Connect a servo motor to the first gears of a robot reducer. Nothing but the motor's shaft supports this part. Distances run forward from the shaft's shoulder.

The shaft end is 19 x 40 with a 6 x 6 key and an M6 thread in its tip. Two gears sit opposite each other at 36 mm centres, from 112.5 to 119.5 mm. They have 39 teeth, module 1.25, 20 degrees, shift 1.21 and 53.8 mm tips, and you need a 2.6 to 1 ratio.

The way there starts at 48 mm with a 27 mm hole. From 69 to 93 mm, orbiting discs narrow it to 24.4 mm clear. Everything must end before 124 mm, where the robot's link begins, and the part has to enter from the motor's side. It turns at 1,575 r/min with 5.2 Nm, and 26 Nm in an emergency stop.

Since the teeth must pass a 24.4 mm gap, their tip circle is 23 mm, which leaves 0.7 mm a side. Fifteen teeth with a 0.9 shift suit the ratio and centres. They are 12 mm long against 7 mm gears, so small axial errors do no harm.

It is one piece of 16MnCr5, turned from bar and hobbed. Only the teeth are case-hardened; the motor end stays soft. A 17.5 mm neck, just under the tooth roots, lets the hob run out.

The 32 mm hub stays behind the reducer, where there is room round the shaft and key. A 26 mm relief inside ends the keyway and leaves 2 mm beyond the shaft's tip, so the shoulder seats first. At 25 mm it would fall 0.16 mm short of the keyway's outer corners, where the slotting tool would run into solid steel. At 26 mm it clears them by 0.34 mm and leaves a 3 mm wall. An M6 x 90 screw through the middle draws the pinion on with 15 mm in the shaft. Its head is sunk in the toothed end.

The model, in build123d:

```python
"""Input pinion. The shaft's shoulder seats at z = -48, so the brief's distances are z + 48."""

import math
from build123d import *

EDGE = 0.5  # usual chamfer
LEAD_IN = 0.8  # chamfer on the front end of the teeth, which enters between the gears
MODULE, PRESSURE_ANGLE = 1.25, 20
PINION_TEETH, PINION_SHIFT, PINION_TIP_D = 15, 0.9, 23
ROOT_ROUND = 0.3  # height of the rounded bottom of a tooth space
PINION_Z0, PINION_Z1, PINION_W = -48, 74, 12
PINION_NECK_D, PINION_NECK_Z, PINION_BODY_D, PINION_BODY_Z = 17.5, 46, 22, 42  # a neck for the hob's run-out
PINION_HUB_D, PINION_HUB_Z = 32, -4
PINION_CONE_Z = PINION_HUB_Z + (PINION_HUB_D - PINION_BODY_D) / 2
MOTOR_D, MOTOR_L, KEY_W, KEY_R = 19, 37, 6, 12.3  # IEC 60072 shaft end 19 x 40, DIN 6885 key 6 x 6
KEY_RELIEF_D, KEY_RELIEF_W = 26, 5  # clears the keyway's corners; the shaft's tip ends in this room, and its shoulder seats on the hub
DRAW_HOLE_D, DRAW_CBORE_D, DRAW_CBORE_L = 6.6, 11, 7  # the motor's draw screw, ISO 4762 M6 x 90, lies sunk in the toothed end
PINION_BORE_D, PINION_BORE_Z = 9, 34


def polar(radius, angle):
    return radius * math.cos(math.radians(angle)), radius * math.sin(math.radians(angle))


def half_section(corners):
    """A sketch to revolve about z. Corners are (r, z), or (r, z, size) with a chamfer, or (r, z, -size) with a radius."""
    with BuildSketch() as sketch:
        with BuildLine():
            Polyline(*[c[:2] for c in corners], close=True)
        make_face()
        for r, z, size in (c for c in corners if len(c) == 3):
            corner = sketch.vertices().sort_by_distance((r, z, 0))[0]
            chamfer(corner, size) if size > 0 else fillet(corner, -size)
    return Plane.XZ * sketch.sketch


def flank(module, teeth, shift, r0, r1, thinning, steps=8):
    """(radius, half tooth angle) along an involute flank from r0 to r1."""
    alpha = math.radians(PRESSURE_ANGLE)
    base = module * teeth / 2 * math.cos(alpha)
    half = (math.pi / 2 + 2 * shift * math.tan(alpha) - thinning / module) / teeth + math.tan(alpha) - alpha
    r0 = max(r0, base)
    radii = [r0 + (r1 - r0) * (k / steps) ** 1.5 for k in range(steps + 1)]
    return [(r, math.degrees(half - math.tan(math.acos(base / r)) + math.acos(base / r))) for r in radii]


def toothed(module, teeth, shift, tip_d, thinning=0, root_d=None, root_round=0):
    """Outline of involute teeth, one of them on +x."""
    root = root_d / 2 if root_d else module * (teeth / 2 - 1.25 + shift)
    side = flank(module, teeth, shift, root + root_round, tip_d / 2, thinning)
    pitch, (r0, a0), (r1, a1) = 360 / teeth, side[0], side[-1]
    with BuildSketch() as sketch:
        with BuildLine():
            for at in (k * pitch for k in range(teeth)):
                Spline(*[polar(r, at - a) for r, a in side])
                ThreePointArc(polar(r1, at - a1), polar(r1, at), polar(r1, at + a1))
                Spline(*[polar(r, at + a) for r, a in reversed(side)])
                ThreePointArc(polar(r0, at + a0), polar(root, at + pitch / 2), polar(r0, at + pitch - a0))
        make_face()
    return sketch.sketch


bore, relief_z, teeth_z = MOTOR_D / 2, PINION_Z0 + MOTOR_L, PINION_Z1 - PINION_W
floor_z, head_z = relief_z + KEY_RELIEF_W, PINION_Z1 - DRAW_CBORE_L
with BuildPart() as pinion:
    revolve(half_section([
        (bore, PINION_Z0, EDGE), (PINION_HUB_D / 2, PINION_Z0, EDGE), (PINION_HUB_D / 2, PINION_HUB_Z), (PINION_BODY_D / 2, PINION_CONE_Z),
        (PINION_BODY_D / 2, PINION_BODY_Z), (PINION_NECK_D / 2, PINION_NECK_Z), (PINION_NECK_D / 2, teeth_z), (PINION_TIP_D / 2, teeth_z),
        (PINION_TIP_D / 2, PINION_Z1, LEAD_IN), (DRAW_CBORE_D / 2, PINION_Z1, EDGE), (DRAW_CBORE_D / 2, head_z), (DRAW_HOLE_D / 2, head_z),
        (DRAW_HOLE_D / 2, PINION_BORE_Z), (PINION_BORE_D / 2, PINION_BORE_Z), (PINION_BORE_D / 2, floor_z),
        (KEY_RELIEF_D / 2, floor_z), (KEY_RELIEF_D / 2, relief_z), (bore, relief_z)]), Axis.Z)
    with BuildSketch(Plane.XY.offset(teeth_z)):
        Circle(PINION_TIP_D)
        add(toothed(MODULE, PINION_TEETH, PINION_SHIFT, PINION_TIP_D + 0.2, root_round=ROOT_ROUND), mode=Mode.SUBTRACT)
    extrude(amount=PINION_W, mode=Mode.SUBTRACT)
    with BuildSketch(Plane.XY.offset(PINION_Z0)):
        Rectangle(KEY_R, KEY_W, align=(Align.MIN, Align.CENTER))
    extrude(amount=MOTOR_L, mode=Mode.SUBTRACT)

result = pinion.part
```
